Inside a robot joint, a cable passes through a motor shaft that spins at up to 3,000 rpm. Something must keep the two apart and turn with the joint's slow output, at 30 rpm at most.

Measure from the reducer's output face, positive toward the brake:

- Output flange: bore 17.70 mm from −0.5 to −11, ending on a shoulder with a 15.5 mm opening.
- Motor shaft: bore 19.0 mm, ending at 116.
- Plastic guide, fixed to the housing: bore 18.3 mm from 118.5 to 120.9, then a lip with a 15.8 mm opening.

The cable is 4.2 mm thick and twists by a turn either way. Its plug, 13.1 mm across, must pass. Build rate: 3,000 pieces a year.

A length of drawn 6061-T6 tube, 18 mm outside and 16 mm inside, does nearly all of this. It leaves 0.5 mm all round inside the fast shaft, and 2.9 mm across for the plug.

One end is turned to 17.73 mm over 12 mm. That is 0.03 mm over the flange's bore, so it is pressed in and needs no screw or glue. The end stops on the flange's shoulder, which sets its position along the axis.

The far end runs in the guide with 0.15 mm all round, as in a plain bearing. At 30 rpm that is enough. The tube is 131.5 mm long, which brings it into the guide but stops 0.4 mm short of the lip.

Both ends are chamfered: outside to enter the flange and the guide, and inside at the guide's end, where the cable leaves.

The model, in CadQuery:

```python
"""Large cable tube. The reducer's output face lies at z = -66, and +z points toward the brake: the tube runs from z = -77 to 54.5."""

import cadquery as cq

PLATE_T = 8
ENCODER_H = 9
TUBE_STOP = 3
TUBE_PRESS = 0.015

# Sizes of a large joint
out = 68  # to the output seam
deck = 16
spigot = 12
tube_r = 9
brake_h = 19

# Levels along the axis
face_z = 2 - out  # reducer's output face
end_z = -out - spigot  # of the output flange
plate_top = deck + PLATE_T
brake_top = plate_top + brake_h
encoder_top = brake_top + ENCODER_H
tube_end = encoder_top + 2.5

tube_seat = tube_r - 0.15  # the radius of the output flange's bore for the cable tube

# Its turned end is pressed into the output flange, down to the shoulder.
low, seat = end_z + TUBE_STOP, tube_seat + TUBE_PRESS
bore = tube_r - 1

points = [
    (bore, low),
    (seat - 0.3, low),
    (seat, low + 0.3),
    (seat, face_z + 1),
    (tube_r, face_z + 1.5),
    (tube_r, tube_end - 0.3),
    (tube_r - 0.3, tube_end),
    (bore + 0.4, tube_end),
    (bore, tube_end - 0.4),
]

result = cq.Workplane("XZ").polyline(points).close().revolve(360, (0, 0, 0), (0, 1, 0))
```
